A rotary actuator in an underwater arm's elbow has a splined shaft end on each side. On both sides a plate must take its torque to the forearm. Origin at the elbow axis, x along the forearm.

- Spline: ten teeth, 42/52 mm, 6 mm wide, standing 9.5 mm out of the seat face.
- Under the plate, round the axis, lies a thrust washer 146 mm across that must be covered. The upper arm turns 1 mm behind the plate.
- The forearm's flank begins at x = 102 and widens to 57 mm above and below the axis by x = 190. It has M10 threads at x = 166 and 194, 27 mm above and below.
- A cover over the shaft end is held by M4 screws at x = −32 and 174, on the axis line.
- Hose clips need a few M6 threads.

At the relief pressure each side carries 0.9 kN m at the shaft, and 0.76 kN m about the middle of the four M10 threads. Twelve a year, in sea water.

The spline stands out by 9.5 mm, so a 10 mm plate uses all of it and covers its end. Its pressure is 900 N m / 23.5 mm = 38 kN on ten flanks of 5 × 9.5 mm, or 81 MPa. 6061-T6 bears that.

Round the axis the plate has a radius of 73 mm, just covering the washer. From there it runs to x = 210 and tapers to the forearm's ±57 mm. Beside the spline 94 mm of width is left, and the torque bends it to about 27 MPa there, and to about 37 at the first screws.

Four M10 screws take 760 N m on a radius of 30 mm, which is 6.3 kN each. They are countersunk, so the outside stays flat for the cover. Its two M4 threads and four M6 threads for clips go right through. The clips' screws must therefore end within the plate's 10 mm, or they foul the upper arm.

The two M6 threads nearer the axis are at x = 66. At x = 60 they would lie 73 mm from the axis and bare the washer's rim by almost 3 mm; here they lie 78 mm from it and clear the washer by 2 mm.

The outline is laser-cut; the hub is then bored and broached, so that the spline is true to the screw holes.

CAD program (CadQuery, mm):

```python
"""Elbow strap."""

import math
import cadquery as cq

metric_hole = {10: 11}
sunk_head = 2.24  # ISO 10642 head over thread diameter
spline_teeth, spline_bore, spline_d, spline_w = 10, 42, 52, 6  # DIN 5464, on the shafts' ends
elbow_r = 73
strap_t = 10
elbow_strap_screws = [(x, y) for x in (166, 194) for y in (-27, 27)]
elbow_strap_holes = [(x, y) for x in (66, 140) for y in (-42, 42)]  # M6, for hose clips; clear of the thrust washer
fore_half = 57
reach = 210

cover_screws = [(-32, 0), (elbow_strap_screws[0][0] + 8, 0)]

# where the straight sides touch the round end
touch = math.atan2(fore_half, reach) + math.acos(elbow_r / math.hypot(reach, fore_half))
touch_x, touch_y = elbow_r * math.cos(touch), elbow_r * math.sin(touch)

plate = (
    cq.Workplane("XY")
    .moveTo(touch_x, -touch_y)
    .lineTo(reach, -fore_half)
    .lineTo(reach, fore_half)
    .lineTo(touch_x, touch_y)
    .threePointArc((-elbow_r, 0), (touch_x, -touch_y))
    .close()
    .extrude(strap_t)
    .edges("|Z").edges(">X").fillet(4)
)

# splined bore
plate = (
    plate.faces(">Z").workplane(origin=(0, 0, strap_t))
    .hole(spline_bore)
    .faces(">Z").workplane(origin=(0, 0, strap_t))
    .polarArray(spline_bore / 2, 0, 360, spline_teeth)
    .rect(spline_d - spline_bore, spline_w)
    .cutBlind(-strap_t)
)

plate = (
    plate.faces(">Z").workplane(origin=(0, 0, strap_t))
    .pushPoints(elbow_strap_screws)
    .cskHole(metric_hole[10], sunk_head * 10, 90)
    .faces(">Z").workplane(origin=(0, 0, strap_t))
    .pushPoints(cover_screws)
    .hole(4)
    .faces(">Z").workplane(origin=(0, 0, strap_t))
    .pushPoints(elbow_strap_holes)
    .hole(6)
)

result = plate
```
